- Outer half of a toy robot's right shoe. The foot rolls on two wheels, one of which is braked.
- Datum: ankle axis at the shoe's seam. Places are (back, up) in mm.
- Floor: 28 mm below.
- Leg: a pin of 3.8 to 3.9 mm turns at (0, 0), 10 degrees each way.
- Levelling link: 5.05 mm eye, 2.8 mm thick, just outside the seam, pivots at (25.5, 0).
- Wheel axles: steel pins 2 x 30, centred on the seam, at (-4.5, -21.2) and (36, -21.2). Wheels are 14 mm across and reach 4.2 mm from the seam.
- Brake spring: 5 mm wide, centred on the seam, rocks at (17.5, -12.2) on a 1.6 mm inside radius.
- Brake lever: 2.8 mm thick, just outside the seam, comes in from above. Its 5 mm nose crosses the seam, moves up to 2.4 mm each way about (13.5, 0) and pushes the spring back.
- Inner half: 2.3 x 8 screws at (-20.5, -21.6) and (48.1, -21.6), driven from the inner side.
- Loads: 50 N down; 20 N sideways near the floor; falls and kicks.
- 200,000 a year.

Everything in the foot turns about cross axes, so the shoe splits lengthwise. Pins, bores and bosses then lie along the mould's pull, and the wheels, link and spring are laid into this half before the other closes over them. The shell is black ABS, injection moulded, 1.6 mm thick.

- The ankle bore is 4.05 mm in a boss 5.4 mm long.
- A hollow 4.8 mm pin carries the link and reaches 2 mm past the seam, into the inner half, so it is held at both ends.
- Blind seats hold the last 10.5 mm of each wheel axle. The axles need no clips once the shoe is shut.
- A peg of about 3 mm crosses the seam under the brake spring's full width, and a rib beside it keeps the spring in the middle.
- The sole stands about 1 mm above the bottom of the tyres, so the foot rolls freely but rests on the sole if pressed hard.
- Bosses with spigots locate the inner half.

CAD program (CadQuery, mm):

```python
"""Right shoe outer. The origin is at the seam on the floor, 28 mm below the ankle axis and 14.5 mm behind it; y runs back and z up.
The half is drawn for the left shoe and mirrored at the end, so it lies toward -x."""

import math
import cadquery as cq

WALL, RIB, DRAFT = 1.6, 1.2, 0.6
LINE = 1.1
PILOT_D = 1.8
PILOT_BOSS_D = 4.6
SPIGOT = 0.8  # from where two bosses meet to the spigot's tip
HIP_Y = -14.5
ANKLE_Z = 28
LINK_Y = 11
JOURNAL_D = 4.8
ANKLE_PIN_D, TOWER_HALF, LINK_T = 4, 5.4, 2.8
SHOE = [(0.8, -40.2, 39, 19.6, 2.9, 5.4), (3, -40.8, 39.6, 20.2, 2.9, 5.4), (10, -40.6, 39.6, 20.1, 2.7, 5), (15, -38.4, 38.6, 19.2, 2.6, 4.4), (19, -35, 36.2, 17.2, 2.5, 3.6), (22.4, -30.5, 31.6, 13.4, 2.4, 3),
        (24.4, -26, 25, 9, 2.3, 2.7), (25.2, -21, 17, 5, 2.2, 2.4)]
TOWER = [(17, -16.8, 24, 16.4, 2, 2.8), (24, -16.8, 23, 15.8, 2, 2.8), (30, -16.6, 21.4, 14.4, 2, 2.8), (32, -15, 18.6, 12.4, 2, 2.8)]
TOE_LINE, HEEL_LINES_Y = [(-38, 11.4), (-20, 12.4), (-8, 18)], (28.5, 32.5)
SOLE_ARCHES, SOLE_ARCH_TOP = [(-46, -34.5), (-30.5, -12.5), (24.5, 32.5), (36, 46)], 4.4
SHOE_SCREWS = [((-35, 6.4), -3), ((33.6, 6.4), -3)]
WHEELS_Y = (-19, 21.5)
WHEEL_Z = 6.8
TYRE_D = 14
TYRE_W = 6
WHEEL_FLANGE_T = 1.2
PIN_D = 2
WHEEL_AXLE_L = 30
LEAF_T = 0.4
LEAF_W = 5
LEAF_R = 1.6
LEAF_Y = 3
LEAF_AT = (LEAF_Y, WHEEL_Z + TYRE_D / 2 + LEAF_T + LEAF_R)
CRANK_Y = -1


def sin(degrees):
    return math.sin(math.radians(degrees))


def cos(degrees):
    return math.cos(math.radians(degrees))


def lean(length):
    """What the draft takes off a face of that length."""
    return abs(length) * math.tan(math.radians(DRAFT))


def drafted(y0, y1, z0, z1, x0, x1, way=1):
    """The rectangle at depth x0, drawn to x1; way 1 widens it by the draft, -1 narrows it."""
    w, h, more = y1 - y0, z1 - z0, 2 * way * lean(x1 - x0)
    return (
        cq.Workplane("YZ", origin=(x0, (y0 + y1) / 2, (z0 + z1) / 2))
        .rect(w, h)
        .workplane(offset=x1 - x0)
        .rect(w + more, h + more)
        .loft(ruled=True)
    )


def funnel(at, x0, x1, d0, d1):
    return cq.Workplane(obj=cq.Solid.makeCone(d0 / 2, d1 / 2, abs(x1 - x0), cq.Vector(x0, *at), cq.Vector(x1 - x0, 0, 0)))


def post(at, x0, x1, d, way=1):
    """A round post of diameter d at depth x0; way as for drafted."""
    return funnel(at, x0, x1, d, d + 2 * way * lean(x1 - x0))


def half_space(start=0):
    return cq.Workplane("XY").box(120 - start, 300, 330, centered=False).translate((start, -150, -50))


def step(a, b):
    """The way along the skin from one row to the next."""
    return math.hypot(b[0] - a[0], max(abs(v - u) for u, v in zip(a[1:4], b[1:4])))


def travelled(items, distance):
    """The distance covered on reaching each item."""
    run = [0]
    for a, b in zip(items, items[1:]):
        run.append(run[-1] + distance(a, b))
    return run


def faired(rows, count=160):
    """Rows at even steps along smooth curves that pass through the given ones without overshoot."""
    steps = [step(a, b) for a, b in zip(rows, rows[1:])]
    rates = [[(v - u) / h for u, v in zip(a, b)] for a, b, h in zip(rows, rows[1:], steps)]
    slopes = [rates[0], *([2 * p * q / (p + q) if p * q > 0 else 0 for p, q in zip(a, b)] for a, b in zip(rates, rates[1:])), rates[-1]]
    out = []
    for i in range(count):
        s, k = i * sum(steps) / (count - 1), 0
        while k < len(steps) - 1 and s > steps[k]:
            s, k = s - steps[k], k + 1
        t, h = s / steps[k], steps[k]
        out.append([(1 + 2 * t) * (1 - t) ** 2 * a + t * (1 - t) ** 2 * h * p + t * t * (3 - 2 * t) * b + t * t * (t - 1) * h * q
                    for a, b, p, q in zip(rows[k], rows[k + 1], slopes[k], slopes[k + 1])])
    return out


def sunk(rows, wall):
    """The same rows that far under the surface."""
    def profile(i, way):
        line = []
        for k, row in enumerate(rows):
            a, b = rows[max(k - 1, 0)], rows[min(k + 1, len(rows) - 1)]
            dz, du = b[0] - a[0], way * (b[i] - a[i])
            line.append((row[0] + wall * du / math.hypot(dz, du), way * row[i] - wall * dz / math.hypot(dz, du)))
        spans = list(zip(line, line[1:]))
        near = lambda z: min(line, key=lambda p: abs(p[0] - z))[1]
        return lambda z: way * min((a[1] + (b[1] - a[1]) * (z - a[0]) / (b[0] - a[0]) for a, b in spans if a[0] <= z < b[0]), default=near(z))

    sides, low, high = [profile(1, -1), profile(2, 1), profile(3, 1)], rows[0][0], rows[-1][0]
    heights = [low + wall + (row[0] - low) * (1 - 2 * wall / (high - low)) for row in rows]
    return [[z, *(side(z) for side in sides), *min(rows, key=lambda row: abs(row[0] - z))[4:]] for z in heights]


def spaced(table, run, count):
    """That many entries of a table, at even steps of run."""
    out, k = [], 0
    for i in range(count):
        s = run[-1] * i / (count - 1)
        while k < len(run) - 2 and run[k + 1] < s:
            k += 1
        t = (s - run[k]) / (run[k + 1] - run[k])
        out.append([u + (v - u) * t for u, v in zip(table[k], table[k + 1])])
    return out


def lofted(rows, wall=0.0, past=0.0):
    """Half of a sculpted body, lofted upward through its rows with draft on flanks and ends.
    With wall it lies that far under the skin; past lets it reach over the parting."""
    table = faired(rows)
    table = sunk(table, wall) if wall else table
    run = travelled(table, step)
    sections = []
    for z, y0, y1, depth, n0, n1 in spaced(table, run, min(max(round(run[-1] / 4), 9), 26)):
        tilt = 0.015 * (2 * (z - rows[0][0]) / (rows[-1][0] - rows[0][0]) - 1)
        fine = []
        for t in range(181):
            power = 2 / (n1 if t < 90 else n0)
            w = sin(t) ** power * (depth + 1) if 0 < t < 180 else 0
            c = math.copysign(abs(cos(t)) ** power, cos(t))
            fine.append((w - 1, (y0 + y1) / 2 + ((y1 - y0) / 2 - 0.02 * w) * c, z - tilt * (w - 1)))
        along = travelled(fine, math.dist)
        points = [cq.Vector(*p) for p in spaced(fine, along, 15)]
        ends = [cq.Vector(way, -0.03, -way * tilt) * (along[-1] / 14) for way in (1, -1)]
        arch = cq.Edge.makeSpline(points, tangents=ends, parameters=list(range(15)), scale=False)
        sections.append(cq.Wire.assembleEdges([arch, cq.Edge.makeLine(points[-1], points[0])]))
    return cq.Workplane(obj=cq.Solid.makeLoft(sections)).intersect(half_space(-past))


def pilot_boss(at, meet, reach=45):
    """The boss that a tapping screw bites in. Its tip is a spigot that locates the other half.
    The cored hole, in which the screw cuts its thread, has a lead-in."""
    tip = meet - SPIGOT
    return (
        post(at, tip, reach, PILOT_BOSS_D)
        .cut(post(at, tip, tip + 17, PILOT_D + 0.05, -1))
        .cut(funnel(at, tip, tip + 0.5, PILOT_D + 0.8, PILOT_D - 0.2))
    )


def toe_stroke():
    """The toe line with its width and round ends, as a cutter."""
    start, middle, end = (cq.Vector(*p) for p in TOE_LINE)
    arc = cq.Edge.makeThreePointArc(start, middle, end)
    centre, r = arc.arcCenter(), LINE / 2

    def beside(p, by):
        return (p + (p - centre).normalized() * by).toTuple()[:2]

    first_tip = (start - arc.tangentAt(0) * r).toTuple()[:2]
    last_tip = (end + arc.tangentAt(1) * r).toTuple()[:2]
    return (
        cq.Workplane("YZ")
        .moveTo(*beside(start, r))
        .threePointArc(beside(middle, r), beside(end, r))
        .threePointArc(last_tip, beside(end, -r))
        .threePointArc(beside(middle, -r), beside(start, -r))
        .threePointArc(first_tip, beside(start, r))
        .close()
        .extrude(80)
    )


def shoe_form(wall=0.0, past=0.0):
    return lofted(SHOE, wall, past).union(lofted(TOWER, wall, past))


ankle, knuckle, hub = (HIP_Y, ANKLE_Z), (LINK_Y, ANKLE_Z), TYRE_W / 2 + WHEEL_FLANGE_T + 0.3
shoe = shoe_form()

# What is taken off the skin inside the arches, down to the body floor
floor = lofted([(z, y0 + 0.5, y1 - 0.5, half - 0.5, *n) for z, y0, y1, half, *n in [(0.2, *SHOE[0][1:]), *SHOE[1:]]], 0, 0.4)
for y0, y1 in SOLE_ARCHES:
    arch = (
        cq.Workplane("YZ")
        .polyline([(y0 - 0.6, 0), (y1 + 0.6, 0), (y1 - 1.2, SOLE_ARCH_TOP), (y0 + 1.2, SOLE_ARCH_TOP)])
        .close()
        .extrude(80)
    )
    shoe = shoe.cut(arch.cut(floor))

shoe = shoe.cut(shoe_form(WALL, 0.5))

# Windows for the wheels, and one for the brake lever and the levelling link, open toward the seam
for y in WHEELS_Y:
    shoe = shoe.cut(drafted(y - (TYRE_D + 1) / 2, y + (TYRE_D + 1) / 2, -2, 4, -1, TYRE_W / 2 + WHEEL_FLANGE_T + 0.6, -1))
top = TOWER[-1][0]
shoe = shoe.cut(drafted(CRANK_Y - 6.2, LINK_Y + 5, top - 3, top + 3, -1, LINK_T + 0.5, -1))

# Toe and heel lines
skin = lofted(SHOE, 0.4)
shoe = shoe.cut(toe_stroke().cut(skin))
for y in HEEL_LINES_Y:
    shoe = shoe.cut(cq.Workplane("YZ", origin=(0, y, 21)).slot2D(10 + LINE, LINE, 90).extrude(80).cut(skin))

# Ankle bearing, pin of the link and blind seats of the axles
shoe = shoe.union(post(ankle, 0, TOWER_HALF, ANKLE_PIN_D + 3, -1))
fittings = post(ankle, TOWER_HALF - 0.5, 20, ANKLE_PIN_D + 3.8)
for at, meet in SHOE_SCREWS:
    fittings = fittings.union(pilot_boss(at, meet))
fittings = fittings.union(post(knuckle, LINK_T + 0.3, 25, JOURNAL_D + 2.2))
for y in WHEELS_Y:
    axle = (y, WHEEL_Z)
    fittings = fittings.union(
        post(axle, hub, 25, PIN_D + 2.6)
        .cut(post(axle, WHEEL_AXLE_L / 2 + 0.3, 0, PIN_D + 0.04))
        .cut(funnel(axle, hub, hub + 0.5, PIN_D + 1, PIN_D))
    )

# The brake leaf rocks on a peg, beside a rib
y, z = LEAF_AT
fittings = fittings.union(drafted(y - RIB / 2, y + RIB / 2, 1, z + 0.5, LEAF_W / 2 + 0.2, 25))
fittings = fittings.union(post(LEAF_AT, -LEAF_W / 2 - 0.1, 25, 2 * LEAF_R - 0.15))

# Bosses and ribs are cut off where they leave the middle of the wall
shoe = shoe.union(fittings.cut(half_space().cut(shoe_form(WALL / 2))))

shoe = shoe.cut(post(ankle, 0, 20, ANKLE_PIN_D + 0.05).union(post(ankle, TOWER_HALF, 20, ANKLE_PIN_D + 1.6)))
shoe = shoe.union(post(knuckle, LINK_T + 0.5, -2, JOURNAL_D, -1))
shoe = shoe.cut(post(knuckle, -2, 11, 2.5, -1))

result = shoe.mirror("YZ")
```
